Every slot of a motor's stator needs insulation between the copper wires and the iron.
- The core is 110 mm long. Its slots run from radius 34.5 to 47 mm and widen from 4.9 to 8.2 mm; the outer corners have a radius of 1.5 mm.
- The slot opens to the bore through a 2.2 mm mouth, through which 84 wires of 0.71 mm are laid in by hand.
- A wedge 4.2 wide and 1 mm thick then closes the slot, from radius 34.5 to 35.5.
- Where the wires leave the slot, they must stay at least 3 mm from the core's end faces.
- A 380 V inverter feeds the winding: 380 x 1.41 = 540 V at its DC link.
- The winding's thermistors trip at 130 °C. The finished stator is impregnated with resin.
- 24 slots a motor, 7,200 pieces a year, with no budget for a tool.

Aramid paper insulates well above 130 °C, takes up resin and folds without cracking. Each liner is cut from sheet and folded into a trough that follows the slot's two flanks and its rounded floor. That needs no dedicated tool.

I choose 0.25 mm. Some 31 mm of paper lies round the slot, so it takes 31 x 0.25 = 8 mm², about a tenth of the slot's area.

The trough is open toward the bore, so that the wires can be laid in. Its legs end at radius 34.6 mm, just short of the slot's inner end. They therefore stand beside the wedge for 0.9 mm, and no wire can reach bare iron past the wedge's edge.

The liner is 116 mm long. It stands 3 mm out of the core at each end, and the wires bend over paper and not over the sharp edge of the sheets.

The part in FreeCAD (millimetres):

```python
"""Slot liner."""

from math import cos, radians, sin, tan
import FreeCAD as App
import Part
from FreeCAD import Vector

CORE_L = 110
SLOTS = 24
SLOT_FROM = 34.5
SLOT_TO = 47
TOOTH = 4.2
LINER_T = 0.25
SLOT_R = 1.5
CUFF = 3


def slot_half(r, inset=0):
    return r * tan(radians(180 / SLOTS)) - TOOTH / 2 - inset / cos(radians(180 / SLOTS))


def slot_outline(inset=0, start=SLOT_FROM):
    end = SLOT_TO - inset
    radius = SLOT_R - inset
    # centre of the corner arc at +y, one radius in from the end and the flank
    cx = end - radius
    cy = slot_half(cx, SLOT_R)
    flank = 90 + 180 / SLOTS

    def corner(angle, side):
        a = radians(angle)
        return Vector(cx + radius * cos(a), side * (cy + radius * sin(a)), -CUFF)

    low = Vector(start, -slot_half(start, inset), -CUFF)
    high = Vector(start, slot_half(start, inset), -CUFF)
    edges = [
        Part.LineSegment(low, corner(flank, -1)),
        Part.Arc(corner(flank, -1), corner(flank / 2, -1), corner(0, -1)),
        Part.LineSegment(corner(0, -1), corner(0, 1)),
        Part.Arc(corner(0, 1), corner(flank / 2, 1), corner(flank, 1)),
        Part.LineSegment(corner(flank, 1), high),
        Part.LineSegment(high, low),
    ]
    return Part.Face(Part.Wire([e.toShape() for e in edges]))


length = Vector(0, 0, CORE_L + 2 * CUFF)
liner = slot_outline(0, SLOT_FROM + 0.1).extrude(length)
liner = liner.cut(slot_outline(LINER_T).extrude(length))

result = liner
Part.show(result)
```
